Between a servo motor's housing and its brake receptacle we need a spacer that makes room for the plug on the receptacle's pins.

The datum is the receptacle's centre line. Its flange is 20 mm square and 2.5 thick, and four M3 x 16 screws on a 14 mm square go through it, through the spacer and into threads 5.8 mm deep in the housing. The housing's flat seat is 25 mm wide. Above and below the spacer lies a gasket, 20.5 mm square with a 9 mm bore, 0.85 thick when pressed. The wiring plug, 7.4 by 3.8 mm in section, hangs 9.5 mm below the flange's underside; its two 24 V leads go on down into the housing through a 9 mm hole. Round the pins the receptacle's insert, 8.5 mm across, stands 2.5 mm below the flange's underside. Expect 100 °C, oily coolant and screws that stay tight. Yearly need: 3,000.

The screws' length settles the height. Flange, two gaskets and a 7 mm block add up to 11.2 mm, so 4.8 mm of each M3 x 16 engages in the housing, short of the thread's end. The wiring plug then hangs mostly inside the block, and reaches only 0.8 mm below the housing's seat.

I mould it in PA6 with 30% glass, flame-retardant. It insulates beside the pins, withstands oil, and the glass limits creep under the screws.

The block is 22 mm square at its foot, inside the 25 mm seat. A solid one would sink as it cools, so a cross-shaped window, 16 by 7 mm each way, is cored between the screws. It leaves an outer wall of 2.6 to 3 mm, and a post round each screw. The gaskets seal on 2.25 mm of that wall at the foot, where the gasket's edge ends the contact, and on 1.9 mm at the top, where the flange's edge does. One arm of the cross takes the wiring plug, and its middle clears the insert by over 1 mm. The outside has 2° of draft and the window 1°, both opening the way the tool does; the screw holes are 3.4 mm, widening to 3.6.

The part in FreeCAD (millimetres):

```python
"""Plug block."""

import math

import FreeCAD as App
import Part
from FreeCAD import Vector

PLUG_PITCH = 14
BLOCK = 22
BLOCK_H = 7
BLOCK_R = 2.5
BLOCK_WINDOW = (16, 7)  # a cross, cored between the screws
CLEAR = {3: 3.4, 4: 4.5, 5: 5.5, 6: 6.6}


def square_of(pitch):
    return [(sx * pitch / 2, sy * pitch / 2) for sx, sy in ((1, 1), (-1, 1), (-1, -1), (1, -1))]


def rounded_wire(corners, z):
    """Closed wire through right-angled corners, each given as (x, y, radius)."""
    points = [Vector(x, y, z) for x, y, r in corners]
    arcs = []
    for i, (x, y, r) in enumerate(corners):
        p = points[i]
        a = (points[i - 1] - p).normalize()
        b = (points[(i + 1) % len(points)] - p).normalize()
        middle = p + (a + b) * (r * (1 - math.sqrt(0.5)))
        arcs.append((p + a * r, middle, p + b * r))
    edges = []
    for i, (start, middle, end) in enumerate(arcs):
        edges.append(Part.Arc(start, middle, end).toShape())
        edges.append(Part.LineSegment(end, arcs[(i + 1) % len(arcs)][0]).toShape())
    return Part.Wire(edges)


def block_wire(inset, z):
    return rounded_wire([(x, y, BLOCK_R - inset) for x, y in square_of(BLOCK - 2 * inset)], z)


def window_wire(grow, z):
    a = BLOCK_WINDOW[0] / 2 + grow
    b = BLOCK_WINDOW[1] / 2 + grow
    outer = 1.5 + grow
    inner = 1.5 - grow
    return rounded_wire(
        [
            (a, -b, outer), (a, b, outer), (b, b, inner),
            (b, a, outer), (-b, a, outer), (-b, b, inner),
            (-a, b, outer), (-a, -b, outer), (-b, -b, inner),
            (-b, -a, outer), (b, -a, outer), (b, -b, inner),
        ],
        z,
    )


block_draft = BLOCK_H * math.tan(math.radians(2))
block = Part.makeLoft([block_wire(0, 0), block_wire(block_draft, BLOCK_H)], True, True)
top_edges = [e for e in block.Edges if e.CenterOfMass.z > BLOCK_H - 0.01]
block = block.makeFillet(0.7, top_edges)

window_draft = BLOCK_H * math.tan(math.radians(1))
window = Part.makeLoft([window_wire(0, 0), window_wire(window_draft, BLOCK_H)], True, True)
block = block.cut(window)

for x, y in square_of(PLUG_PITCH):
    block = block.cut(Part.makeCone(CLEAR[3] / 2, CLEAR[3] / 2 + 0.1, BLOCK_H, Vector(x, y, 0)))

result = block
Part.show(result)
```
